- Joins a rubber air hose to the rear of a drain grab's cylinder and backs up the piston's return spring.
- Datum: the housing's rear face, z = 0, forward into the housing.
- Housing: 20.2 mm pilot bore 2.5 mm deep, then M20 x 1.5 to z = 15.8. Tightened to 25 N m.
- Spring: 15 mm outside, 37 mm free, 27.6 mm as fitted with the piston forward, 164 N at most. It stands on a 15 x 1.2 mm washer whose front face must lie at z = -2.8. The spring must be unloaded when the thread starts.
- A 10.4 mm piston hub comes back to z = -1.3.
- Feed tube: 4 mm, rear end at z = -8, with a 7.4 x 0.8 mm collar just behind the washer. It needs a 4 x 1.5 O-ring and must float.
- Hose: 6 x 14 mm, held by a crimped sleeve whose 2.5 mm collar closes to 9.2 mm.
- 8 bar, 12 on test; wet sewage; 300 a year.

One piece of 316 hexagon bar makes the spring's pocket, the spanner faces and the hose tail. Thread, pilot, pocket and O-ring seat are cut in one chucking, so the spring stands square to the cylinder.

The stud is 13.5 mm long. It stays in the thread for 11 mm of unscrewing, while the spring is free after 9.4 mm. The 15.6 mm pocket runs back to z = -4, inside the hexagon. It leaves 1.1 mm of wall at the 17.8 mm thread relief: 25 N m gives about 6.3 kN over 58 mm², or 108 MPa.

Behind the pocket an 8 mm recess, 1 mm deep, takes the tube's collar loosely. The O-ring's seat is 6.6 mm across, a 13% squeeze.

The tail is 22 mm long with a 4 mm airway. Four grooves bite the hose, and a 10.6 mm rib behind a 9.2 mm neck locks the sleeve.

The part in OpenSCAD (millimetres):

```openscad
// Inlet piece, built from the housing's rear face at z = 0.
//
// HOUSING_BACK, POCKET_END, TUBE_GROOVE_Z and TUBE_HOLE_END count from a plane 39 mm forward of that face.

$fn = 96;
eps = 0.01;

EDGE = 0.3;  // broken edges
LEAD_IN = 0.5;  // on the end of the barbed tail
INLET_D = 20;
INLET_PITCH = 1.5;
HOUSING_BACK = -39;
SEAL_GROOVE_W = 2;
HUB_BORE = 4.4;
INLET_L = 13.5;
INLET_RELIEF_D = 17.8;
INLET_RELIEF_L = 4.5;
PILOT_D = 20.2;
PILOT_PLAY = 0.04;
PILOT_L = 2;
SPRING_POCKET_D = 15.6;
POCKET_END = -43;
TUBE_RECESS_D = 8;
TUBE_RECESS_DEPTH = 1;
TUBE_GROOVE_D = 6.6;
TUBE_GROOVE_Z = POCKET_END - TUBE_RECESS_DEPTH - SEAL_GROOVE_W;  // 13% squeeze
TUBE_HOLE_END = -47.5;
AIRWAY_D = 4;
HEX_AF = 22;
HEX_L = 7;
// the sleeve's collar is crimped in behind the rib
LOCK_D = 9.2;
LOCK_L = 2.6;
RIB_D = 10.6;
RIB_L = 1.5;
BARB_D = 6.4;
BARB_END = 22;
BARB_GROOVE_D = 5.8;
BARB_GROOVE_W = 2;
BARB_PITCH = 3.5;
BARB_FIRST = 6.5;
BARB_COUNT = 4;

// The half section of a turned piece, from points [diameter, z].
module half_section(points) {
    polygon([for (p = points) [p[0] / 2, p[1]]]);
}

// Length of a 140 degree drill's point.
function drill_point(d) = d / 2 / tan(70);

function across_corners(af) = af / cos(30);

// The half section of a groove that begins at z.
module groove(d, outside, z, w) {
    half_section([[d, z], [outside, z], [outside, z + w], [d, z + w]]);
}

// Points of a half section that take the corners off a hexagon at 30 degrees, from z0 up to z1.
function hexagon_chamfers(af, z0, z1) =
    let (corner = across_corners(af) + EDGE,
         drop = (corner - af + EDGE) / 2 * tan(30))
    [[af - EDGE, z0], [corner, z0 + drop], [corner, z1 - drop], [af - EDGE, z1]];

function pilot_points() =
    let (d = PILOT_D - PILOT_PLAY)
    [[d, 0], [d, PILOT_L - EDGE], [d - 2 * EDGE, PILOT_L]];

// Points of the inlet piece's half section behind the spring's pocket: the recess for the feed tube's collar, and its ring's seat.
function tube_seat() =
    let (recess = POCKET_END - TUBE_RECESS_DEPTH,
         points = [[TUBE_RECESS_D, POCKET_END], [TUBE_RECESS_D, recess],
                   [TUBE_GROOVE_D + EDGE, recess], [TUBE_GROOVE_D, recess - EDGE],
                   [TUBE_GROOVE_D, TUBE_GROOVE_Z]])
    [for (p = points) [p[0], p[1] - HOUSING_BACK]];

end = -HEX_L - BARB_END;
rib = -HEX_L - LOCK_L;

// A barbed tail, a hexagon and a threaded stud with its pilot, around the airway; z = 0 is the hexagon's face at the stud.
module hose_fitting_section() {
    difference() {
        half_section(concat(
            [[AIRWAY_D, end], [BARB_D - 2 * LEAD_IN, end], [BARB_D, end + 3 * LEAD_IN],
             [BARB_D, rib - RIB_L], [RIB_D, rib - RIB_L], [RIB_D, rib],
             [LOCK_D, rib], [LOCK_D, -HEX_L]],
            hexagon_chamfers(HEX_AF, -HEX_L, 0),
            pilot_points(),
            [[INLET_RELIEF_D, PILOT_L], [INLET_RELIEF_D, INLET_RELIEF_L],
             [INLET_D, INLET_RELIEF_L], [INLET_D, INLET_L - 0.7 * INLET_PITCH],
             [INLET_D - 1.4 * INLET_PITCH, INLET_L], [AIRWAY_D, INLET_L]]));
        for (k = [0 : BARB_COUNT - 1])
            groove(BARB_GROOVE_D, RIB_D, -HEX_L - BARB_FIRST - k * BARB_PITCH - BARB_GROOVE_W, BARB_GROOVE_W);
    }
}

// The spring's pocket, the tube's seat and the drilled hole behind it.
module pocket_section() {
    floor_z = POCKET_END - HOUSING_BACK;
    ring = TUBE_GROOVE_Z - HOUSING_BACK;
    hole_end = TUBE_HOLE_END - HOUSING_BACK;
    half_section(concat(
        [[0, INLET_L + eps], [SPRING_POCKET_D + 2 * EDGE, INLET_L + eps],
         [SPRING_POCKET_D + 2 * EDGE, INLET_L], [SPRING_POCKET_D, INLET_L - EDGE],
         [SPRING_POCKET_D, floor_z]],
        tube_seat(),
        [[HUB_BORE, ring], [HUB_BORE, hole_end], [0, hole_end - drill_point(HUB_BORE)]]));
}

intersection() {
    rotate_extrude()
        difference() {
            hose_fitting_section();
            pocket_section();
        }
    translate([0, 0, end - 1])
        cylinder(d = across_corners(HEX_AF), h = INLET_L - end + 2, $fn = 6);
}
```
